- One of two pins on which the control lid of an outdoor machine turns by hand, through 80°.
- Measured along the pin from the middle of the fixed lug: the fixed lug is 4.7 mm thick, with a 3.94 mm hole in rigid plastic.
- The lid has a lug on each side, centred at ±4.5 mm and 3.7 mm thick, with 4.25 mm holes.
- The pin goes in from the outer side and must not wander out or turn in the fixed lug.
- Worst load: the machine is lifted by its lid, 115 N shared by two pins.
- Rain and hosing, no lubrication.
- 200,000 a year.

A plain pin with a head is what a cold header makes fastest, and 200,000 a year suits it. Stainless 304 needs no coating in the rain.

At 4 mm the shank is 0.06 mm larger than the fixed lug's hole, so it holds there by its press fit, and 0.25 mm smaller than the lid's holes, so the lid turns on it. One diameter does both jobs.

The lugs together span 12.7 mm. The shank is 14 mm long and, centred on the fixed lug, passes the outermost faces by about 0.6 mm at each end. The head, 6.4 mm across and 1.2 high, gives the press a face to push on and stops 0.6 mm short of the lid's lug, so the lid stays free. A small chamfer at the tip leads it through three holes in a row.

Strength is no concern: 57 N over two shear planes of 12.6 mm² is 2.3 MPa.

The part in build123d (millimetres):

```python
"""Hinge pin. z is 0 under the head and runs to the tip; the middle of the fixed lug is at z = 7."""

import math
from build123d import *

HINGE_D = 4
SIDE = Plane.XZ  # sketches of x and z; its normal points to -y


def outline(corners, z=0.0, grow=0.0):
    """A closed wire through rounded corners (x, y, radius), moved outward by grow."""
    points = [Vector(c[0], c[1], z) for c in corners]
    way = math.copysign(1, sum(a.cross(b).Z for a, b in zip(points, points[1:] + points[:1])))
    bends = []
    for k, (p, corner) in enumerate(zip(points, corners)):
        a, b = (p - points[k - 1]).normalized(), (points[(k + 1) % len(points)] - p).normalized()
        turn = math.atan2(a.cross(b).Z, a.dot(b)) * way
        p += Vector(a.Y + b.Y, -a.X - b.X) * (way * grow / (1 + a.dot(b)))
        reach = max(corner[2] + math.copysign(1, turn) * grow, 0.3) * math.tan(abs(turn) / 2) if corner[2:] and corner[2] else 0
        bends.append((p - a * reach, a, p + b * reach, reach))
    edges = []
    for (start, heading, end, reach), following in zip(bends, bends[1:] + bends[:1]):
        edges += ([Edge.make_tangent_arc(start, heading, end)] if reach else []) + [Edge.make_line(end, following[0])]
    return Wire(edges)


def turned(profile, x=0.0, y=0.0):
    """A profile of (r, z) or (r, z, corner radius) revolved about an upright axis."""
    return Pos(x, y) * Rot(Z=53) * Solid.revolve(SIDE * Face(outline(profile)), 360, Axis.Z)


def headed(d, length, head_d, head_h, groove=None):
    """A pin that stands on z = 0 with its head below; groove is its diameter, start and width."""
    neck = [(d / 2, groove[1]), (groove[0] / 2, groove[1]), (groove[0] / 2, groove[1] + groove[2]), (d / 2, groove[1] + groove[2])] if groove else []
    return [(0, -head_h), (head_d / 2 - 0.4, -head_h), (head_d / 2, 0.4 - head_h), (head_d / 2, 0), (d / 2, 0), *neck, (d / 2, length - 0.5), (d / 2 - 0.4, length), (0, length)]


HINGE_PIN = (HINGE_D, 14, 6.4, 1.2)

with BuildPart() as pin:
    add(turned(headed(*HINGE_PIN)))

result = pin.part
```
